The far ends of twelve drive pins in a rotary table's gear need tying together, so that they bend less under the rear planet. Zero is the pins' end faces; plus is toward the planets.

The pins are 9.992 mm thick on an 82 mm circle, with a 5.5 mm bore for an M5 screw each (head 8.5 × 5 mm) that comes from behind and threads into the output flange. The rear planet pushes on them at +10, with up to 1.24 kN a pin at peak torque and about twice that in an emergency stop. The bushes on the pins need the length from +3 up.

The room is tight: the planet's face orbits at +3.2, and its bearing, 62 mm across with a 0.7 mm throw, reaches back to +2. Behind, the cover leaves an annular room from 63 to 104 mm diameter, with its floor at −9. All of it runs in oil at up to 42 rpm. Make 300 a year.

The ring has to hold all twelve pins where they actually stand, after pressing. Its pockets are 10.06 mm, loose enough to drop over every pin, and the screws then clamp the ring to the end faces, so friction holds them together.

Each pocket is 2.5 mm deep, which keeps the ring's front 0.7 mm from the planet. With 3 mm of floor under the screw heads, the ring is 5.5 mm thick and the heads end 1 mm before the cover.

Outside 100 and bore 66 mm leave 2 mm to the cover's wall and 1.3 mm to the orbiting bearing. Outside the pockets stand 4 mm of metal.

Only the bushes' ends may brush this ring, so plain C45 will do, unhardened. It is turned from tube, and the pockets are bored in one holding so that their pattern is true.

CAD program (FreeCAD, mm):

```python
"""Pin support ring. Z = 0 is its back face, under the screw heads, and +Z points to the planets; the pins' end faces, the brief's zero, are at Z = 3."""

import FreeCAD as App
import Part
from FreeCAD import Vector
from math import cos, radians, sin

SMALL_EDGE = 0.3
EDGE = 0.5
CLEARANCE = {3: 3.4, 5: 5.5, 6: 6.6, 8: 9}  # ISO 273
PIN_PCD, PIN_N, PIN_AT, PIN_M = 82, 12, 15, 5
PIN_D = 10
SUPPORT_D, SUPPORT_BORE, SUPPORT_T, SUPPORT_POCKET = 100, 66, 5.5, 2.5
SUPPORT_POCKET_D = PIN_D + 0.06  # takes all twelve pins where they stand; the screws then clamp the ring to their ends
SUPPORT_OUT = [(SUPPORT_D, SUPPORT_T, EDGE), (SUPPORT_D, 0, EDGE)]
SUPPORT_IN = [(SUPPORT_BORE, SUPPORT_T, EDGE), (SUPPORT_BORE, 0, EDGE)]


def polar(radius, angle):
    return radius * cos(radians(angle)), radius * sin(radians(angle))


def circle_of(diameter, count, start=0):
    return [polar(diameter / 2, start + 360 * k / count) for k in range(count)]


PIN_HOLES = circle_of(PIN_PCD, PIN_N, PIN_AT)


def half_section(outside, bore):
    """The face that a turned piece is revolved from."""
    corners = [*bore, *reversed(outside)]
    places = [Vector(d / 2, 0, z) for d, z, _ in corners]
    points = []
    for i, (_, _, edge) in enumerate(corners):
        corner = places[i]
        before = (places[i - 1] - corner).normalize()
        after = (places[(i + 1) % len(places)] - corner).normalize()
        points += [corner + before * edge, corner + after * edge]
    return Part.Face(Part.makePolygon(points + points[:1]))


def flat_hole(shape, x, y, top, diameter, depth, lead_in):
    shape = shape.cut(Part.makeCylinder(diameter / 2, depth, Vector(x, y, top - depth)))
    return shape.cut(Part.makeCone(diameter / 2, diameter / 2 + lead_in, lead_in, Vector(x, y, top - lead_in)))


support = half_section(SUPPORT_OUT, SUPPORT_IN).revolve(Vector(0, 0, 0), Vector(0, 0, 1), 360)
for x, y in PIN_HOLES:
    support = support.cut(Part.makeCylinder(CLEARANCE[PIN_M] / 2, SUPPORT_T + 2, Vector(x, y, -1)))
    support = flat_hole(support, x, y, SUPPORT_T, SUPPORT_POCKET_D, SUPPORT_POCKET, SMALL_EDGE)

result = support.removeSplitter()
Part.show(result)
```
